Between shoulder and elbow of a collaborative robot arm we need a hollow link, 50 a year. The joints' flat faces are parallel, coaxial and 192 mm apart, each 116 mm across. Each has a bore of 86 mm, 4 mm deep, for centring; eight M5 threads on a 102 mm circle, the first 22.5° from the plane in which the arm swings; and a 4 mm dowel on the same circle, 4 mm proud, in that plane and on opposite sides at the two ends. The screws are hexagon headed, 20 mm long, with 10 mm washers, and must be reached from outside. A rubber band 10 mm wide then covers each seam flush with the joint. Bending reaches 103 N m at rest and 157 N m at peak. Wires pass inside, and the link should bend as little as possible.

The arm's accuracy asks for stiffness, and the shoulder motor for low mass: both favour a wide, thin tube. I turn it from thick 6061 tube, bore 80 mm, waisted from 116 mm at the ends to 87 mm in the middle.

At the waist the wall is 3.5 mm. The peak of 157 N m gives 157,000 / 18,400 = 8.5 MPa, so stiffness decides, not strength. At 103 N m the ends tilt against each other by less than 0.0002 rad.

Each end has a spigot, 3 mm long and 85.88 mm across, then a 4 mm lip and a 6 mm groove for heads and spanner. The lip's eight slots are open outwards, so the screws slip in from the side. Lip and groove together are as wide as the rubber band.

At peak the most loaded screw sees 2 × 157 / (8 × 0.051) = 770 N, well within an M5's preload. A 4.1 mm hole in each lip takes the dowel.

CAD program (FreeCAD, mm):

```python
"""Upper arm."""

import FreeCAD as App
import Part
from FreeCAD import Vector

UPPER_ARM = 329
LEAD_IN = 0.5
PORT_SCREWS = 8


class LARGE:
    port_r, port_x, waist_r = 58, 68.5, 43.5
    bolt = 5
    bolt_r, play, pilot_r, pilot = 51, 0.12, 43, 3
    lip, lip_r, groove, neck_r, link_bore_r, dowel = 4, 56.5, 6, 45, 40, 4
    band = lip + groove


UPPER_TUBE = UPPER_ARM - 2 * LARGE.port_x
COLLAR = 4
CLEAR = {2: 2.4, 2.5: 2.9, 3: 3.4, 4: 4.5, 5: 5.5, 6: 6.6, 8: 9, 10: 11}
HERE = App.Placement()
FLIP = App.Rotation(Vector(1, 0, 0), 180)


def lip_profile(j):
    """Pilot, bolting lip and spanner groove, from a mating face at z = 0."""
    pilot = j.pilot_r - j.play / 2
    return [(pilot - LEAD_IN, -j.pilot), (pilot, LEAD_IN - j.pilot), (pilot, 0), (j.lip_r, 0), (j.lip_r, j.lip), (j.neck_r, j.lip), (j.neck_r, j.band)]


def lip_dowel(j):
    return Part.makeCylinder((j.dowel + 0.1) / 2, j.lip + 0.3, Vector(0, j.bolt_r, 0))


def slot_lip(link, j, seat):
    """Open slots, so that the hexagon screws slip in from the side."""
    r = CLEAR[j.bolt] / 2
    x0, x1 = j.bolt_r, j.bolt_r + 10
    sides = Part.makePolygon([Vector(x0, -r, 0), Vector(x1, -r, 0), Vector(x1, r, 0), Vector(x0, r, 0)])
    end = Part.Arc(Vector(x0, r, 0), Vector(x0 - r, 0, 0), Vector(x0, -r, 0)).toShape()
    slot = Part.Face(Part.Wire(sides.Edges + [end])).extrude(Vector(0, 0, j.lip))
    tools = [slot.rotated(Vector(0, 0, 0), Vector(0, 0, 1), 360 * (k + 0.5) / PORT_SCREWS) for k in range(PORT_SCREWS)]
    tools.append(lip_dowel(j))
    for tool in tools:
        link = link.cut(tool.transformed(seat.toMatrix()))
    return link


j = LARGE
long = UPPER_TUBE

end = [(j.link_bore_r, -j.pilot), *lip_profile(j), (j.port_r, j.band), (j.port_r, j.band + COLLAR)]
far = [(r, long - z) for r, z in end]
points = [Vector(r, 0, z) for r, z in end[::-1] + far]
waist = Part.Arc(points[-1], Vector(j.waist_r, 0, long / 2), points[0]).toShape()
profile = Part.Face(Part.Wire(Part.makePolygon(points).Edges + [waist]))
link = profile.revolve(Vector(0, 0, 0), Vector(0, 0, 1), 360)
link = slot_lip(link, j, HERE)
link = slot_lip(link, j, App.Placement(Vector(0, 0, long), FLIP))

result = link
Part.show(result)
```
